Electronics deck of a garden robot, 30 a year. Positions run from the mast's axis, nose toward −y.

- Posts below, M5: (±160,−85), (±160,150), (±69,−312). Posts above, M5: (±85,−68), (±85,72).
- Computer on top: M4 from below, 100 mm square about (0,−190).
- Boards on M3 pillars: 140x90 about (−28,155), 90x105 about (100,147), 60x60 about (−144,35). Inertial unit, M3: (−14,15), (14,39).
- Hung below, M4: sheet walls at (±70,−109), (±200,−109), (±194,−28), (±194,82); a 92 mm fan blowing up, 82.5 square about (0,−42).
- Lead bundles in 30 mm grommets for 4 mm panels: (10,84), (128,56), (±150,−45).

The cover leaves x ±239, y −327 to 217, and 263 square to front facets turned 34.5° from the sides. Hands lift the robot at (0,205) with 300 N.

Everything fixes to one level, so a flat plate is enough: 6061-T6, laser cut, then tapped. At 4 mm it suits the grommets and holds M3 and M4 threads, so the units below need no nuts.

The lift decides the strength. Counting only the 66 mm strip behind the rear posts, 300 N in the middle of their 320 mm span gives 24 N m. On 176 mm³ that is 136 MPa, half of this alloy's yield.

The outline follows the cover: 238 to the sides, 262 to the facets, 324 to the nose and 216 to the tail. It stays clear all round, and its rear edge can be gripped.

Over the fan I cut 8 mm square holes at a pitch of 12 both ways, inside the fan's 88 mm bore. Air passes, and the bars between them keep leads that lie on the deck out of the blades. Slots right across the bore would open 40 cm² instead of 27, but a 3 mm lead that lies along an 8 mm slot drops through. Two 4.5 mm holes beside each grommet take a cable tie.

CAD program (FreeCAD, mm):

```python
"""Equipment deck."""

import math
import FreeCAD as App
import Part
from FreeCAD import Vector

HALF_WIDTH, FACET_REACH, NOSE_REACH, FACET_ANGLE, CORNER_R = 243, 267, 337, 34.5, 24
TAIL_REACH = 221
PLATE_T = 4
FRONT_POSTS, REAR_POSTS = [(160, -85), (-160, -85)], [(160, 150), (-160, 150)]
UPPER_POSTS = [(x, y) for x in (85, -85) for y in (-68, 72)]
NOSE_POSTS = [(69, -312), (-69, -312)]
SCAN_DECK_SCREWS = [(x, -109) for x in (-200, -70, 70, 200)]
SPLASH_SCREWS = [(194, 55), (194, -55)]
COMPUTER_Y = -190
VESA = 100
IMU_SCREWS = [(-14, -12), (14, 12)]
BAY_FAN_Y, BAY_HOLES, BAY_HOLE_W, BAY_HOLE_PITCH = -42, 7, 8, 12
GROMMETS, GROMMET_HOLE = [(10, 84), (128, 56), (150, -45), (-150, -45)], 30
TIE_HOLES = [(x - math.copysign(23, x), y + s * 5) for x, y in GROMMETS for s in (1, -1)]  # each bundle is tied down beside its grommet
AXLE_Y = 27
BOARD_EDGE = 5
BOARDS = {
    "power": ((-28, 155), (150, 100)),
    "control": ((100, 147), (100, 115)),
    "trap": ((-144, 35), (70, 70)),
}


def sin(a):
    return math.sin(math.radians(a))


def cos(a):
    return math.cos(math.radians(a))


def both_sides(half):
    return half + [(-x, y) for x, y in half[::-1] if x]


def rods(points, d, low, high):
    """Upright round bars, for holes."""
    return [Part.makeCylinder(d / 2, high - low, Vector(x, y, low)) for x, y in points]


def plan(side, facet, nose, tail):
    """The body's six corners, from the reach of its walls."""
    return both_sides([((facet - nose * sin(FACET_ANGLE)) / cos(FACET_ANGLE), -nose), (side, (side * cos(FACET_ANGLE) - facet) / sin(FACET_ANGLE)), (side, tail)])


def shifted(points, x=0, y=0):
    return [(a + x, b + y) for a, b in points]


def square(pitch_x, pitch_y):
    return [(x * pitch_x / 2, y * pitch_y / 2) for x in (1, -1) for y in (1, -1)]


def board_holes(name):
    width, length = BOARDS[name][1]
    return square(width - 2 * BOARD_EDGE, length - 2 * BOARD_EDGE)


SPLASH_HOLES = [(s * x, AXLE_Y + y) for s in (1, -1) for x, y in SPLASH_SCREWS]
STANDOFFS = [p for name, (middle, _) in BOARDS.items() for p in shifted(board_holes(name), *middle)]


def drilled(low, thickness, *patterns):
    """Through holes in a level plate, from (points, diameter) pairs."""
    return [rod for points, d in patterns for rod in rods(points, d, low, low + thickness)]


FAN_P = 82.5  # pitch of the four screw holes
FAN_BORE = 88.2  # air duct's inner diameter
BAY_FAN_SCREWS = shifted(square(FAN_P, FAN_P), y=BAY_FAN_Y)

corners = [Vector(x, y, 0) for x, y in plan(HALF_WIDTH - 5, FACET_REACH - 5, NOSE_REACH - 13, TAIL_REACH - 5)]
deck = Part.Face(Part.makePolygon(corners + corners[:1])).extrude(Vector(0, 0, PLATE_T))
deck = deck.makeFillet(CORNER_R - 4, [e for e in deck.Edges if e.BoundBox.ZLength > PLATE_T / 2])

# the bay's fan blows up through these
steps = [(i - (BAY_HOLES - 1) / 2) * BAY_HOLE_PITCH for i in range(BAY_HOLES)]
bay_holes = Part.makeCompound([
    Part.makeBox(BAY_HOLE_W, BAY_HOLE_W, PLATE_T, Vector(x - BAY_HOLE_W / 2, BAY_FAN_Y + y - BAY_HOLE_W / 2, 0))  # too short for a lead to lie along and drop through
    for x in steps for y in steps
])
bay_holes = bay_holes.common(Part.makeCylinder(FAN_BORE / 2, PLATE_T, Vector(0, BAY_FAN_Y, 0)))
deck = deck.cut(bay_holes.Solids)

deck = deck.cut(drilled(0, PLATE_T, (FRONT_POSTS + REAR_POSTS + UPPER_POSTS + NOSE_POSTS, 5.5), (GROMMETS, GROMMET_HOLE), (SCAN_DECK_SCREWS + SPLASH_HOLES + BAY_FAN_SCREWS, 4),
                        (shifted(square(VESA, VESA), y=COMPUTER_Y) + TIE_HOLES, 4.5), (STANDOFFS + shifted(IMU_SCREWS, y=AXLE_Y), 3)))

result = deck
Part.show(result)
```
